Design the piece that closes the rear of a servo motor's housing, guides the shaft's free bearing and carries the encoder; 50,000 a year, splash and immersion outside, about 100 °C. From the housing's rear face, rearward positive, it enters a 35 mm bore, whose mouth narrows from 35.7 mm over the first 1 mm, no deeper than -3.7 mm with a 33 x 1 O-ring, and is held by four M3 on a 45 mm circle within 38 mm square; a 6 x 15 x 5 bearing sits from -2 to 3 mm with a wave washer 0.8 mm high behind it, bringing 44 N radially and 20 N axially, and the 6 mm shaft passes through to an encoder hub starting at 6.3 mm. An encoder holder of 22.4 mm bore rests at 4.5 mm on three M2 at radius 13.5 mm (30, 150, 270°), and a cover of 33 mm bore seals on a face at 3 mm with four M2.5 at (±10.5, ±16) mm.

One casting has to line up bearing, encoder and cover, so all their seats are turned on it. A380 die casting gives the square plate, 3 mm thick, and the hollow in its front.

The bearing seat is 15.01 mm, which lets the outer ring slide as the housing warms. Its floor at 3.8 mm leaves exactly the washer's 0.8 mm. A 7 mm hole clears the shaft.

Two steps stand on the rear: a 32.8 mm pad centres the cover, and a 22.3 mm nose centres the encoder holder. A cored ring, with 5° of draft, lightens the space between spigot and bearing boss and leaves 2.5 mm under the pad. Small bosses in it lengthen the M2 threads to 5.5 mm.

Spot faces, sunk to 2.2 mm, give the M3 heads machined seats. The cover's M2.5 threads have only the plate's 3 mm, so those screws must be tightened with care.

The model, in build123d:

```python
"""Rear bracket. z = 0 on the housing's rear face, rearward positive.

Sizes that end in _X count from the motor's flange face, which lies FRAME_L ahead of it.
"""

import math
from build123d import *

SQUARE = 38
BOLT_CIRCLE = 45
BOLT_HOLE = 3.4  # ISO 273 medium, for M3
BOLT_AT = BOLT_CIRCLE / 2 * math.cos(math.radians(45))
FRAME_L = 65
FRAME_R = 3
BORE = 35  # H6
EDGE = 0.3  # lead-ins and broken edges
CAST_R = 0.8  # at the floor of cored pockets
SPIGOT_PLAY = 0.03  # on the diameter: turned f6 in H6
ORING_GROOVE_D, ORING_GROOVE_W = 33.4, 1.3
REAR_BEARING = (6, 15, 5, 8.9)  # 696
REAR_SEAT_D = REAR_BEARING[1] + 0.01  # G5: the outer ring slides under the wave washer
REAR_BEARING_X = 63
WAVE_HIGH = 0.8
REAR_T = 3
REAR_DRAFT = 2
SPOT_D, SPOT_FLOOR = 6.8, 2.2  # under the heads of its screws
REAR_SPIGOT_L = 3.1
REAR_GROOVE_AT = -2.3
REAR_ROOM_D, REAR_ROOM_DEEP = 30.6, 2
REAR_BOSS_D = 19.4
REAR_ROOM_DRAFT = 5
REAR_HOLE = 7
PAD_D, PAD_X = 32.8, 69.5  # centres the cover
NOSE_D, NOSE_X = 22.3, 70.8  # centres the encoder holder
TAP_BOSS_D, TAP_BOSS_L = 4.4, 1
ENCODER_SCREW_R = 13.5
ENCODER_SCREW_ANGLES = (30, 150, 270)
COVER_SCREW_AT = (10.5, 16)
STAND = (Align.CENTER, Align.CENTER, Align.MIN)


def slope(degrees):
    return math.tan(math.radians(degrees))


def polar(radius, angle):
    return radius * math.cos(math.radians(angle)), radius * math.sin(math.radians(angle))


def four(x, y):
    return [(x, y), (-x, y), (-x, -y), (x, -y)]


def section(*points):
    """A half section through (radius, z) points, to be revolved about z."""
    with BuildSketch(Plane.XZ) as sketch:
        with BuildLine():
            Polyline(*points, close=True)
        make_face()
    return sketch.sketch


def rear_room(reach=REAR_SPIGOT_L):
    """The cored ring between the rear bracket's spigot and its bearing boss, less the bosses of the encoder screws."""
    lean = (reach + REAR_ROOM_DEEP) * slope(REAR_ROOM_DRAFT)
    with BuildPart() as room:
        revolve(section((REAR_BOSS_D / 2, REAR_ROOM_DEEP), (REAR_ROOM_D / 2, REAR_ROOM_DEEP), (REAR_ROOM_D / 2 + lean, -reach), (REAR_BOSS_D / 2 - lean, -reach)), Axis.Z)
        fillet(room.edges().group_by(Axis.Z)[-1], CAST_R)
        with Locations(*[(*polar(ENCODER_SCREW_R + 0.4, a), -TAP_BOSS_L) for a in ENCODER_SCREW_ANGLES]):
            Cone(TAP_BOSS_D / 2, TAP_BOSS_D / 2 + (TAP_BOSS_L + REAR_ROOM_DEEP) * slope(REAR_ROOM_DRAFT), TAP_BOSS_L + REAR_ROOM_DEEP, align=STAND, mode=Mode.SUBTRACT)
    return room.part


r, seat = (BORE - SPIGOT_PLAY) / 2, REAR_SEAT_D / 2
groove = REAR_GROOVE_AT, REAR_GROOVE_AT + ORING_GROOVE_W
pad, nose = PAD_X - FRAME_L, NOSE_X - FRAME_L
floor = REAR_BEARING_X + REAR_BEARING[2] + WAVE_HIGH - FRAME_L
room = rear_room()
with BuildPart() as bracket:
    with BuildSketch():
        RectangleRounded(SQUARE, SQUARE, FRAME_R)
    extrude(amount=REAR_T, taper=REAR_DRAFT)
    revolve(section((REAR_HOLE / 2, nose), (NOSE_D / 2 - EDGE, nose), (NOSE_D / 2, nose - EDGE), (NOSE_D / 2, pad), (PAD_D / 2 - EDGE, pad), (PAD_D / 2, pad - EDGE), (PAD_D / 2, 0),
                    (r, 0), (r, groove[1]), (ORING_GROOVE_D / 2, groove[1]), (ORING_GROOVE_D / 2, groove[0]), (r, groove[0]),
                    (r, EDGE - REAR_SPIGOT_L), (r - EDGE, -REAR_SPIGOT_L), (REAR_HOLE / 2, -REAR_SPIGOT_L)), Axis.Z)
    add(room, mode=Mode.SUBTRACT)
    revolve(section((0, -REAR_SPIGOT_L), (seat + EDGE, -REAR_SPIGOT_L), (seat, EDGE - REAR_SPIGOT_L),
                    (seat, floor), (REAR_HOLE / 2, floor), (REAR_HOLE / 2, nose), (0, nose)), Axis.Z, mode=Mode.SUBTRACT)
    with Locations(*four(BOLT_AT, BOLT_AT)):
        Cylinder(BOLT_HOLE / 2, REAR_T, align=STAND, mode=Mode.SUBTRACT)
        with Locations((0, 0, SPOT_FLOOR)):
            Cylinder(SPOT_D / 2, REAR_T, align=STAND, mode=Mode.SUBTRACT)
    with Locations(*four(*COVER_SCREW_AT)):
        Cylinder(2.5 / 2, REAR_T, align=STAND, mode=Mode.SUBTRACT)  # M2.5
    with Locations(*[(*polar(ENCODER_SCREW_R, a), -TAP_BOSS_L) for a in ENCODER_SCREW_ANGLES]):
        Cylinder(2 / 2, TAP_BOSS_L + pad, align=STAND, mode=Mode.SUBTRACT)  # M2

result = bracket.part
```
